- Houses two opposed centrifugal pumps on a spraying drone and feeds both from one hose. 400 a year.
- Datum: middle of the pumps' common, level axis.
- Each pump motor enters from its end with a 45.9 mm pilot. Its O-ring sits 45 mm from the middle and its flange 54 mm. An M60 × 2 ring nut holds it.
- Impellers: 40 mm across, reaching to 22.5 mm from the middle.
- Mounting plate: 29 mm from the axis on the tank's side, with two M4 screws 10 mm above the axis and 13 mm either side of the middle.
- Flow meter: two 11.9 mm spigots from above, 10 mm toward the tank, 27 mm either side. Their O-rings, 12.7 mm across before they enter, sit 25 mm above the axis, and their shoulders stop 28 mm above it.
- Suction barb: M16, seated 26 mm from the axis, pointing to the tank 22 degrees below level.
- 1 bar; pesticides and fertilisers.

Acetal resists most of the liquids, and it turns and threads cleanly. Acid fertilisers, below about pH 4, attack it; a sprayer meant for them needs this part in polypropylene. At 400 a year a mould with threaded ends and side ports wouldn't pay, so this is turned from rod.

Each end is bored to 46 mm for the motor's pilot, which leaves 3 mm round the impeller. The chamber floors are 20 mm from the middle, 2.5 mm clear of the vanes. An 18 mm passage joins the chambers, and the suction port breaks into it, so both pumps draw alike.

The body is 64 mm across. Its thinnest wall under pressure, 2.3 mm between a chamber and an outlet port at its O-ring, sees 0.1 × 23 / 2.3 = 1 MPa. A milled flat meets the plate, and its two screws enter the solid middle between the chambers. A spot face gives the barb a flat seat. Two more, 27 mm above the axis, clear the meter's shoulders by 1 mm, and the outlet ports in them are reamed to 12 mm for the O-rings.

Sharp mouths would shave the O-rings, 0.7 mm wider than the ports. So each port has a smooth lead-in, 13 mm across at the top and 0.9 mm deep, cut with a 60-degree countersink. It ends 26.1 mm above the axis, so the O-rings, at 25 mm, seal in the plain bore below it.

The model, in build123d:

```python
"""Pump manifold. Both pump chambers and the suction between them; x is up, -y toward the tank."""

import math
from build123d import *

UP = (0, 0, 1)
DOWN = (0, 0, -1)
OUT = (1, 0, 0)
IN = (-1, 0, 0)
LEFT = (0, 1, 0)
PITCH = {3: 0.5, 4: 0.7, 5: 0.8, 6: 1, 8: 1.25, 10: 1.5, 12: 1.75, 16: 2}
SIDES = (1, -1)


def sin(angle):
    return math.sin(math.radians(angle))


def cos(angle):
    return math.cos(math.radians(angle))


def tan(angle):
    return math.tan(math.radians(angle))


def holes(d, depth, along, places, kind="drill"):
    """Rows of a hole table. kind: "drill", "ream" or "tap"; depth: of the full diameter, from the mouth."""
    return [dict(d=d, depth=depth, along=tuple(along), at=tuple(at), kind=kind) for at in places]


MANIFOLD_FLAT = 29
CHAMBER_Z = 27
OUTLET_OFFSET = 10
OUTLET_SEAT = 27
INLET_DIP = 22
MANIFOLD_END, MANIFOLD_SCREW_Z = 54, 13
MANIFOLD_HALF = [(32, 38), (28.4, 38), (28.4, 42), (30, 42), (30, 52.5), (28.5, MANIFOLD_END), (24, MANIFOLD_END), (23, 52), (23, 20), (9, 20)]
MANIFOLD = MANIFOLD_HALF + [(r, -z) for r, z in MANIFOLD_HALF[::-1]]


def drill(table):
    """Cuts the holes of a table; a tapped or reamed hole has its pilot and the drill's point under it."""
    for row in table:
        r, depth = row["d"] / 2, row["depth"]
        core, extra = pilot(row)
        steps = [(r, -1), (r, depth)] + ([(core / 2, depth), (core / 2, depth + extra)] if extra else [])
        tool = Solid.revolve(Face(Wire.make_polygon([(x, 0, z) for x, z in [(0, -1), *steps, (0, depth + extra + 0.3 * core)]])), 360, Axis.Z)
        add(Plane(row["at"], z_dir=row["along"]).location * tool, mode=Mode.SUBTRACT)


def pilot(row):
    """The drill of a hole, and how much deeper it goes than the tap or reamer."""
    if row["kind"] == "tap":
        return round(row["d"] - PITCH[row["d"]], 1), 2 * PITCH[row["d"]]
    return (round(row["d"] - 0.2, 1), 1) if row["kind"] == "ream" else (row["d"], 0)


def turn(profile, mode=Mode.ADD):
    """Revolves (radius, z) corners about z."""
    with BuildSketch(Plane.XZ) as section:
        outline(profile)
    revolve(section.sketch, Axis.Z, mode=mode)


def outline(points, radius=0, mode=Mode.ADD):
    """Adds a polygon, with round corners if a radius is given, to the open sketch."""
    area = sum(a[0] * b[1] - a[1] * b[0] for a, b in zip(points, points[1:] + points[:1]))
    with BuildSketch() as shape:
        Polygon(*(points if area > 0 else points[::-1]), align=None)
        if radius:
            fillet(shape.vertices(), radius)
    add(shape.sketch, mode=mode)


def post(d, length, places, along=UP, draft=0, mode=Mode.ADD):
    """Round bosses, or with Mode.SUBTRACT round pockets, that narrow by the draft as they go."""
    for at in places:
        plane = Plane(at, z_dir=along)
        add(Solid.make_cone(d / 2, d / 2 - length * tan(draft), length, plane) if draft else Solid.make_cylinder(d / 2, length, plane), mode=mode)


def pad(w, l, h, at=(0, 0, 0), radius=0, draft=0, mode=Mode.ADD):
    """A block with upright round corners that stands on at; it hangs from it if h is negative."""
    with BuildSketch(Plane(at)) as plan:
        RectangleRounded(w, l, radius) if radius else Rectangle(w, l)
    extrude(plan.sketch, abs(h), dir=UP if h > 0 else DOWN, taper=draft, mode=mode)


INLET_WAY = Vector(-sin(INLET_DIP), -cos(INLET_DIP), 0)
MANIFOLD_HOLES = (holes(4, 9, LEFT, [(10, -MANIFOLD_FLAT, s * MANIFOLD_SCREW_Z) for s in SIDES], "tap")
                  + holes(12, 16, IN, [(OUTLET_SEAT, -OUTLET_OFFSET, s * CHAMBER_Z) for s in SIDES], "ream"))
INLET_SEAT, INLET_SPOT_D = 26, 22
INLET_HOLES = holes(16, 16, -INLET_WAY, [INLET_WAY * INLET_SEAT], "tap")

with BuildPart() as manifold:
    turn(MANIFOLD)
    pad(60, 10, 76, (0, -MANIFOLD_FLAT - 5, -38), mode=Mode.SUBTRACT)
    post(16, 10, [(OUTLET_SEAT, -OUTLET_OFFSET, s * CHAMBER_Z) for s in SIDES], OUT, mode=Mode.SUBTRACT)
    post(13, 1, [(OUTLET_SEAT, -OUTLET_OFFSET, s * CHAMBER_Z) for s in SIDES], IN, 30, Mode.SUBTRACT)  # lead-ins for the meter's O-rings; they meet the 12 mm ports 0.9 down
    post(INLET_SPOT_D, 10, [INLET_WAY * INLET_SEAT], INLET_WAY, mode=Mode.SUBTRACT)
    drill(MANIFOLD_HOLES + INLET_HOLES)

result = manifold.part
```
